A gripper hangs from a safety hook by one eye on top of its frame. The frame's top member is a 40 mm square steel tube with 3 mm walls, and the eye stands midway across its upper face, straight above the middle of the gripped part. Heights are from that face.

The hook is of 16 mm round bar, bent to an inside radius of 16 mm. The centre of its bowl must hang at 78 mm, and the hook's plane lies across the tube. Its point rises 9 mm above the bowl's centre. The gripper has to be hooked on and off by hand, without taking anything apart.

Gripper and part pull 980 N straight down, many times an hour, with some swinging. Workshop air. 200 a year.

Hooking on decides the slot's length. The point must dip under the eye's top bar, so the hook has to sink 24 mm from where it carries. The slot runs from 10 to 62.8 mm, which leaves 12 mm under the bowl at that moment. It is 20 mm wide, 2 mm clear of the bar at each side.

The eye is 10 mm S235 plate, laser cut and welded upright along the tube, so the slot faces the hook. It is 50 mm wide and 78 mm high, rounded at the top.

Above the slot 15.2 mm of metal remain. Taken as a simple beam over the slot, that bar sees 980 × 20 ÷ 4 ÷ 385 mm³ = 13 MPa, low enough for repeated lifts and a swinging load.

CAD program (build123d, mm):

```python
"""Lifting eye, drawn lying flat: y runs up from the tube's upper face, and z through the plate.

HOOK_Z (the bowl's centre) and BEAM_Z (the tube's middle) are heights above the floor.
"""

import math
from build123d import *

HOOK_Z = 1322
HOOK_R = 24
HOOK_BAR = 16
BEAM_SIDE = 40
BEAM_Z = 1224
EYE_W, EYE_T, EYE_SLOT, EYE_FLOOR = 50, 10, 20, 10
EYE_H = HOOK_Z - BEAM_Z - BEAM_SIDE / 2
EYE_SEAT = EYE_H - math.sqrt((HOOK_R - HOOK_BAR / 2) ** 2 - (EYE_T / 2) ** 2)

with BuildPart() as eye:
    with BuildSketch() as flat:
        Rectangle(EYE_W, EYE_H, align=(Align.CENTER, Align.MIN))
        fillet(flat.vertices().group_by(Axis.Y)[-1], EYE_W / 2 - 3)
        with Locations((0, (EYE_SEAT + EYE_FLOOR) / 2)):
            SlotOverall(EYE_SEAT - EYE_FLOOR, EYE_SLOT, rotation=90, mode=Mode.SUBTRACT)
    extrude(amount=EYE_T)

result = eye.part
```
